A short coupling rod inside a finger-machine's link makes the end link curl as the middle link swings. It sets the timing between them, and nothing is adjusted at assembly.

Pin centres are 28.25 mm apart. The anchor end runs on a 5 mm pin, in a bush 7 mm outside and 4 mm long. The crank end runs on a 4 mm pin, in a bush 5.5 mm outside and 4 mm long, between two crank webs 4.2 mm apart.

Room: the link's wall passes 4.9 mm from the anchor pin's centre, and the bridge between the webs 4.7 mm from the crank pin's. The largest force is an estimated 865 N, push or pull, at every stroke. Both bushes are greaseless and closed in. 500 a year, so please keep the cost of each low.

Two pins in one plane and a straight line between them: this can be cut from plate. I use 4 mm 42CrMo4, bought at 30 HRC, so no heat treatment can move the centres afterwards. The laser cuts the outline, and both eyes are then reamed in one jig, which alone sets the 28.25 mm.

The plate is as thick as the bushes are long and runs between the webs with 0.1 mm on each side. As rolled, it could be some tenths of a millimetre too thick and jam there, so I order it ground to between 3.95 and 4.00 mm. The bushes may come up to 0.25 mm too long; whatever stands proud after pressing is dressed flush with the plate.

The eyes have radii of 4.7 and 4.2 mm, inside the wall and the bridge. The weakest section is beside the 7 mm bore, where 1.2 mm stands on each side: 865 / (2 × 1.2 × 4) = 90 MPa. The shank is 4.8 mm wide and bears 45 MPa; 2 mm radii blend it into the eyes.

Pressure is highest in the crank's bush, 865 / (4 × 4) = 54 MPa, which a PTFE-lined bush can take at this slow rocking. Nickel plating keeps rust off.

CAD program (OpenSCAD, mm):

```openscad
// Second rod.

$fn = 96;
eps = 0.01;

LEAD_IN = 0.3;
ROD_PIN = 5;
PIN = 4;
ANCHOR_BUSH = [ROD_PIN, 7, 4];
CLEVIS_BUSH = [PIN, 5.5, 4];
LINK_2 = 33;
COUPLING_2 = [[9.2, 58], [4.4, -122]];
EYE = 4.7;
CLEVIS_EYE = 4.2;
EYE_BLEND = 2;
SHANK = 4.8;

function polar(radius, angle, centre = [0, 0]) =
    centre + radius * [cos(angle), sin(angle)];

// Bored seat with a lead-in, down from the top of a plate of thickness t
module seat(diameter, t) {
    translate([0, 0, -eps])
        cylinder(d = diameter, h = t + 2 * eps);
    translate([0, 0, t - LEAD_IN])
        cylinder(r1 = diameter / 2, r2 = diameter / 2 + LEAD_IN + eps, h = LEAD_IN + eps);
}

A3 = [LINK_2, 0];

ROD_2_LENGTH = norm(
    polar(COUPLING_2[1][0], COUPLING_2[1][1], A3) - polar(COUPLING_2[0][0], COUPLING_2[0][1])
);

// A shank from the first eye, and eyes as [u, radius]
module rod_outline(length, eyes) {
    offset(r = -EYE_BLEND) offset(delta = EYE_BLEND) {
        translate([0, -SHANK / 2])
            square([length, SHANK]);
        for (eye = eyes)
            translate([eye[0], 0])
                circle(eye[1]);
    }
}

ROD_2_BUSHES = [[0, ANCHOR_BUSH], [ROD_2_LENGTH, CLEVIS_BUSH]];

module second_rod() {
    t = ANCHOR_BUSH[2];
    difference() {
        linear_extrude(t)
            rod_outline(ROD_2_LENGTH, [[0, EYE], [ROD_2_LENGTH, CLEVIS_EYE]]);
        for (bush = ROD_2_BUSHES)
            translate([bush[0], 0, 0])
                seat(bush[1][1], t);
    }
}

second_rod();
```
